A toy animal needs a removable cover for the top of its back, which lets out the light of three coloured lamps and lets in the infrared of its remote. With x measured back from the head's hinge and z up from the floor, it continues the trunk's crown, which is 74.5 high at x 28, 87.5 at x 68 and 75.5 at x 110, on a trunk up to 80 mm wide. The trunk's edge zigzags through (x, z) 20/84, 38/60, 53/76.5, 70.5/58, 90/77.5, 105/59 and 124/79, its inner corners rounded by 7 mm. Two 2 mm tapping screws come up from below at x 73, 24.1 mm either side of the middle, through seats at z 61 with recesses of 4.7 mm, and reach 5 mm past them. A lamp board of 26 × 23 mm hangs underneath, centred at x 70.5, with two holes 20 mm apart across the back. Children press on it and drop it; 200,000 are needed a year.

The cover must pass visible light and infrared and take knocks, so it is injection moulded in translucent polycarbonate. Its wall is 1.8 mm. Four teardrop knobs rise along the spine, up to z 95.5, and blend into the back with 3 mm fillets. They are cored from below to about 1.6 mm, because solid knobs would sink and show dark.

The wavy edge follows the trunk's, raised by 0.12 mm so that the two don't bind. The mould parts along this edge, and everything inside draws straight down.

Two 4.2 mm bosses reach down to z 61 and enter the recesses with 0.25 mm of play all round. These place the cover sideways; lengthwise its wavy edge meets the trunk's first, after about 0.1 mm. Their pilots are about 1.7 mm at the mouth, wider than ABS would get, to spare the polycarbonate from splitting. The screws use only the first 5 mm, but the pilots run on to z 76, narrowing to 1.4 mm. If they ended at z 71, they would leave the last 6 mm of these bosses solid, 4.5 mm thick on a 1.8 mm wall, which would sink and show dark like a solid knob. Two shorter bosses end at z 77.5 and carry the lamp board close under the crown.

The part in build123d (millimetres):

```python
"""Back cover."""

import functools
import math
from bisect import bisect
from itertools import accumulate
from build123d import *

SUB, KEEP = Mode.SUBTRACT, Mode.INTERSECT
WALL = 1.8
DRAFT = 0.6
PILOT = 1.6
BOSS = 4.2
TRUNK_ROWS = [  # along x, ends in z
    (-16, 23, 66, 29, 40, 3, 3), (0, 18, 69, 30, 40, 3.4, 3), (9, 14.5, 70.5, 30.6, 38, 3.8, 2.8), (18, 11, 72, 32.7, 34, 4.2, 2.6), (28, 9.2, 74.5, 36, 29, 5, 2.5), (43, 9, 83, 38.5, 26, 5.5, 2.55),
    (68, 9, 87.5, 39.8, 26, 5.5, 2.7), (94, 9, 84, 38.6, 26, 5.5, 2.6), (110, 9.2, 75.5, 34.5, 26, 5.5, 2.5), (120, 9.8, 65.5, 28, 26, 5, 2.4), (128, 12, 52.5, 18.8, 26, 4, 2.3), (132, 17, 40, 10, 26, 3, 2.2),
    (133.4, 23, 30, 3, 26, 2.4, 2.2)]
WAVE = [(20, 84), (38, 60), (53, 76.5), (70.5, 58), (90, 77.5), (105, 59), (124, 79)]  # the back cover's edge
WAVE_R = 7
KNOBS = [(68.5, 95.5, 24, 8.5, 14), (41, 89, 14.5, 7, 16), (90, 91.5, 22, 10.5, 14), (106, 82.5, 13.5, 13.5, 19)]  # peak x and z, length before and behind it, height
KNOB_HALF, KNOB_BLEND = 7.2, 3
COVER_SCREW, COVER_SEAT = (73, 24.1), 61  # x and y of the screws, and the height of their seats
BACK_LIGHT_X, BACK_LIGHT_Z = 70.5, 77.5
BOARD_T = 1.6
LIGHT_HOLES = [(-10, 0), (10, 0)]
SIDE = Plane(origin=(0, 0, 0), x_dir=(1, 0, 0), z_dir=(0, -1, 0))  # drawn in (x, z), raised toward -y


def tan(degrees):
    return math.tan(math.radians(degrees))


def spot(place, *point):
    """Where a point of a placed piece lies."""
    return tuple((place * Pos(*point)).position)


def rod(d, a, b, far_d=None):
    """A cylinder, or a cone, from a to b."""
    a, b = Vector(a), Vector(b)
    plane = Plane(origin=a, z_dir=b - a)
    return Solid.make_cone(d / 2, far_d / 2, (b - a).length, plane) if far_d else Solid.make_cylinder(d / 2, (b - a).length, plane)


def peg(d, at, z0, z1, far_d=None):
    return rod(d, (*at, z0), (*at, z1), far_d)


def post(d, at, tip, root):
    """A boss or a hole along Z with draft: d at its tip, wider toward its root."""
    return peg(d, at, tip, root, d + 2 * abs(root - tip) * tan(DRAFT))


def slab(outline, z0, z1):
    """A face, or a polygon of points, raised straight from z0 to z1."""
    face = outline if isinstance(outline, Face) else Face(Wire.make_polygon(outline))
    return Solid.extrude(Pos(0, 0, z0) * face, (0, 0, z1 - z0))


def rounded(points, radius, corners=None):
    """A polygon with its corners, or those listed, rounded."""
    face = Face(Wire.make_polygon(points))
    return face.fillet_2d(radius, [v for v in face.vertices() if corners is None or any(math.dist((v.X, v.Y), c) < 0.01 for c in corners)])


def pair(at):
    return [(at[0], -at[1]), (at[0], at[1])]


def faired(rows, count=400):
    """Many rows, on curves that pass through the given ones and never overshoot them."""
    steps = [math.hypot(b[0] - a[0], max(abs(v - u) for u, v in zip(a[1:4], b[1:4]))) for a, b in zip(rows, rows[1:])]
    rates = [[(v - u) / h for u, v in zip(a, b)] for a, b, h in zip(rows, rows[1:], steps)]
    slopes = [rates[0], *([2 * p * q / (p + q) if p * q > 0 else 0 for p, q in zip(a, b)] for a, b in zip(rates, rates[1:])), rates[-1]]
    starts, out = [0, *accumulate(steps)], []
    for i in range(count):
        s = i * starts[-1] / (count - 1)
        k = min(bisect(starts, s), len(steps)) - 1
        t, h = (s - starts[k]) / steps[k], steps[k]
        out.append([(1 + 2 * t) * (1 - t) ** 2 * a + t * (1 - t) ** 2 * h * p + t * t * (3 - 2 * t) * b + t * t * (t - 1) * h * q for a, b, p, q in zip(rows[k], rows[k + 1], slopes[k], slopes[k + 1])])
    return out


def stations(rows, wall, shut, count):
    """The rows of the surface that lies one wall inside, at even steps; shut: the last row closes the body."""
    fine = faired(rows)
    if wall:
        inner = []
        for r in fine:
            near = [(q, math.sqrt(wall**2 - (q[0] - r[0]) ** 2)) for q in fine if abs(q[0] - r[0]) < wall]
            inner.append([r[0], max(q[1] + d for q, d in near), min(q[2] - d for q, d in near), min(q[3] - d for q, d in near), *r[4:]])
        fine = [r for r in inner if not shut or r[0] < fine[-1][0] - wall and r[3] > 1 and r[4] - r[1] > 1]
    run = [0, *accumulate(math.hypot(b[0] - a[0], max(abs(v - u) for u, v in zip(a[1:4], b[1:4]))) for a, b in zip(fine, fine[1:]))]
    return [fine[min(bisect(run, run[-1] * k / (count - 1)), len(fine)) - 1] for k in range(count)]


def quadrant(long, half, n, count, lean_across=0.0, lean_along=0.0):
    """Points (along, across) of a quarter section, from its widest line to its end; the leans are its draft."""
    fine = []
    for k in range(201):
        s, c = math.sin(k * math.pi / 400) ** (2 / n), abs(math.cos(k * math.pi / 400)) ** (2 / n) * (k < 200)
        fine.append(Vector((long - min(lean_along * half, long / 2) * c) * s, (half - min(lean_across * long, half / 2) * s) * c))
    run = [0, *accumulate((b - a).length for a, b in zip(fine, fine[1:]))]
    spots = [(bisect(run, s := run[-1] * k / count) - 1, s) for k in range(1, count)]
    return [fine[0], *(fine[i] + (fine[i + 1] - fine[i]) * ((s - run[i]) / (run[i + 1] - run[i])) for i, s in spots), fine[-1]]


def closed(points):
    """A smooth curve through evenly spaced points, shut by a line."""
    return Wire([Edge.make_spline(points, parameters=list(range(len(points)))), Edge.make_line(points[-1], points[0])])


def trough(rows, side, wall, count):
    """A loft along X of the sections' upper (side 1) or lower (-1) halves. It runs on past the widest line, to be trimmed at the parting."""
    wires, rows = [], stations(rows, wall, True, count)
    for k, (x, z0, z1, half, mid, n0, n1) in enumerate(rows):
        a, b = rows[max(k - 1, 0)], rows[min(k + 1, count - 1)]
        lean = 0.035 * min(math.hypot(1, (b[3] - a[3]) / (b[0] - a[0])), 4)
        points = quadrant(z1 - mid if side > 0 else mid - z0, half, n1 if side > 0 else n0, 9, lean_across=lean)
        step = points[0] - points[1]
        points = [Vector(x, p.Y, mid + side * p.X) for p in [points[0] + step * (1 + wall / 8), *points]]
        wires.append(closed(points + [Vector(p.X, -p.Y, p.Z) for p in points[-2::-1]]))
    return Solid.make_loft(wires)


@functools.cache
def trunk_body(side, wall=0.0):
    return trough(TRUNK_ROWS, side, wall, 22 if side < 0 else 24)


def oval(z, x0, x1, half, mid, n0, n1, front_steps=10, back_steps=6):
    front = [Vector(mid - p.X, p.Y, z) for p in quadrant(mid - x0, half, n0, front_steps)]
    back = [Vector(mid + p.X, p.Y, z) for p in quadrant(x1 - mid, half, n1, back_steps)]
    points = back[::-1] + front[1:]
    points += [Vector(p.X, -p.Y, z) for p in points[-2:0:-1]]
    return Wire([Edge.make_spline(points, periodic=True, parameters=list(range(len(points) + 1)))])


def knob(x, z, before, behind, high, wall=0.0):
    """One of the teardrop knobs along the spine."""
    rows = []
    for degrees in (88, 76, 64, 52, 40, 28, 17, 7):
        s, c = math.sin(math.radians(degrees)), math.cos(math.radians(degrees))
        rows.append((z - high - wall / 2 + (high - wall / 2) * c, x - (before - wall) * s, x + (behind - wall) * s, (KNOB_HALF - wall) * s, x, 2, 2))
    return Solid.make_loft([oval(*r, 6, 4) for r in rows])


def above_wave(lift=0.0):
    return SIDE * Pos(0, lift) * slab(rounded([*WAVE, (WAVE[-1][0], 130), (WAVE[0][0], 130)], WAVE_R, WAVE[1:-1]), -80, 80)


BACK_LIGHT = Pos(BACK_LIGHT_X, 0, BACK_LIGHT_Z - BOARD_T) * Rot(0, 0, 90)

bosses = [*((at, COVER_SEAT) for at in pair(COVER_SCREW)), *((spot(BACK_LIGHT, *at, 0)[:2], BACK_LIGHT_Z) for at in LIGHT_HOLES)]
with BuildPart() as cover:
    add(trunk_body(1))
    for k in KNOBS:
        add(knob(*k))
        fillet(cover.edges(Select.NEW), KNOB_BLEND)
    add(trunk_body(1, WALL).fuse(*(knob(*k, 1.6) for k in KNOBS)).cut(*(post(BOSS, at, z, 95) for at, z in bosses)), mode=SUB)
    add(above_wave(0.12), mode=KEEP)
    add([post(BOSS, at, COVER_SEAT, COVER_SEAT + 3.5) for at in pair(COVER_SCREW)])
    add([post(PILOT - 0.2 * (z == COVER_SEAT), at, z + (15 if z == COVER_SEAT else 6), z - 1) for at, z in bosses], mode=SUB)  # 1.7 at the mouth, for PC; they also core out the long bosses

result = cover.part
```
